Through a round opening of 78 mm in its 12 mm cast side wall, the gears of a drilling machine's gear case can be inspected; this part closes that opening and keeps in the oil that the gears throw about. It presses a flat paper gasket 0.5 mm thick against the wall, may spread to 70 mm from the opening's centre, and should have nothing on its outside that catches a sleeve or a cloth. The oil's surface lies below the opening, so there is no pressure behind it, while coolant and iron dust settle on the outside; 300 a year are required.

Oil splash without pressure needs an even squeeze on the gasket more than strength. The part is round, so I turn it from a sawn disc of C45 and chrome it against the coolant.

A spigot of 77.8 mm reaches 4 mm into the 78 mm opening and centres the cover. The flange is 112 mm across, which gives a rim 17 mm wide round the opening, enough for the heads of four M5 screws on a 94 mm circle.

The flange is 8.5 mm thick because the heads are sunk. Each counterbore is 6 mm deep, so a 5 mm head ends 1 mm below the face, and 2.5 mm of steel remains under it. The same thickness keeps the flange stiff over the 66 mm from screw to screw, where a thin sheet could lift off the gasket. A 2 mm chamfer breaks the outer edge.

The part in FreeCAD (millimetres):

```python
"""Inspection cover."""

import FreeCAD as App
import Part
from FreeCAD import Vector
from math import cos, radians, sin


def polar(r, angle):
    return r * cos(radians(angle)), r * sin(radians(angle))


def circle_of(place, d, count, start=0):
    return [place + Vector(*polar(d / 2, start + 360 * k / count), 0) for k in range(count)]


CLEAR = {3: 3.4, 4: 4.5, 5: 5.5, 6: 6.6, 8: 9, 10: 11, 12: 13.5, 16: 17.5, 20: 22, 24: 25}
COUNTERBORE = {4: 8, 5: 10, 6: 11, 8: 15, 10: 18, 12: 20, 16: 26, 20: 33}
GASKET = 0.5
PORTHOLE_D = 78
PORTHOLE_COVER = (112, 9)
PORTHOLE_SCREWS = (5, 12, circle_of(Vector(0, 0, 3), 94, 4, 45))  # d, length, places


def boss(d, z0, z1, place=Vector(0, 0, 0)):
    """A cylinder from z0 to z1 of the place."""
    return Part.makeCylinder(d / 2, z1 - z0, place + Vector(0, 0, z0))


def turned(start, *steps):
    """A stepped shaft from z = start; each step is (diameter, z at its end)."""
    cylinders, z = [], start
    for d, end in steps:
        cylinders.append(boss(d, z, end))
        z = end
    return cylinders[0].multiFuse(cylinders[1:]).removeSplitter()


def drilled(shape, screws, sunk=0):
    """Clearance holes for the screws, with counterbores where their heads are sunk."""
    d, length, places = screws
    for place in places:
        shape = shape.cut(boss(CLEAR[d], -length, 0, place))
        if sunk:
            shape = shape.cut(boss(COUNTERBORE[d], 0, sunk, place))
    return shape


part = turned(-4, (PORTHOLE_D - 0.2, GASKET), PORTHOLE_COVER)
top_edges = [
    e for e in part.Edges
    if isinstance(e.Curve, Part.Circle) and abs(e.CenterOfMass.z - PORTHOLE_COVER[1]) < 1e-4
]
part = part.makeChamfer(2, top_edges)
part = drilled(part, PORTHOLE_SCREWS, sunk=6)

result = part
Part.show(result)
```
